- Carries the tyre of a driven wheel on an indoor inspection robot of 150 kg; 100 needed a year.
- Datum: the shoulder of the gearmotor's shaft, z outward along the axis.
- Shaft: 20 mm diameter, ending at z = 27, with an M6 thread in its end for a screw and a washer 30 mm across and 3 mm thick. The shoulder is 25 mm across.
- Key: 6 mm wide, standing 2.5 mm above the shaft, from z = 1 to 25.
- Tyre: polyurethane ring, 120 mm bore, from z = 0 to 50, bonded on.
- Nothing may stand out beyond the tyre's outer face.
- Loads: 700 N on the wheel, 60 N m peak drive torque.

The wheel needs a short, stiff seat on the shaft and a wide one under the tyre. I turn both from one piece of 6061-T6: a disc 28 mm thick with a rim 50 mm wide.

The disc is 1 mm longer than the shaft, so the washer clamps the hub and not the shaft's end. The recess outside the disc is 22 mm deep and hides washer and screw head.

The keyway is broached 6 mm wide. At peak torque the key pushes with 60 / 0.010 = 6,000 N on 24 × 2.5 mm, or 100 MPa, well under the alloy's yield of about 276.

The rim is 119.88 mm across, which leaves 0.06 mm all round for adhesive. Six 24 mm holes on a 70 mm circle lighten the disc. The keyway lies between two of them, where the metal round the bore is thickest.

The model, in OpenSCAD:

```openscad
// Wheel hub.

$fn = 192;

GLUE = 0.06;
LEAD = 0.4;  // lead-in chamfer
WHEEL_W = 50;
HUB_D = 120;
HUB_L = 28;
WHEEL_SHAFT = 20;
KEY_W = 6;
KEY_TO = 12.8;
eps = 0.01;

a = WHEEL_SHAFT / 2;
r = (HUB_D - 2 * GLUE) / 2;

// Places children on a bolt circle.
module ring_of(circle, count, first = 0) {
    for (k = [0 : count - 1])
        rotate([0, 0, first + 360 * k / count])
            translate([circle / 2, 0, 0])
                children();
}

difference() {
    rotate_extrude()
        polygon([
            [a + LEAD, 0],
            [r - 0.5, 0],
            [r, 1.5],
            [r, WHEEL_W - 0.5],
            [r - 0.5, WHEEL_W],
            [r - 7, WHEEL_W],
            [r - 9, HUB_L],
            [a, HUB_L],
            [a, LEAD]
        ]);

    translate([0, -KEY_W / 2, -eps])
        cube([KEY_TO, KEY_W, HUB_L + 2 * eps]);

    ring_of(70, 6, 30)
        translate([0, 0, -eps])
            cylinder(d = 24, h = HUB_L + 2 * eps);
}
```
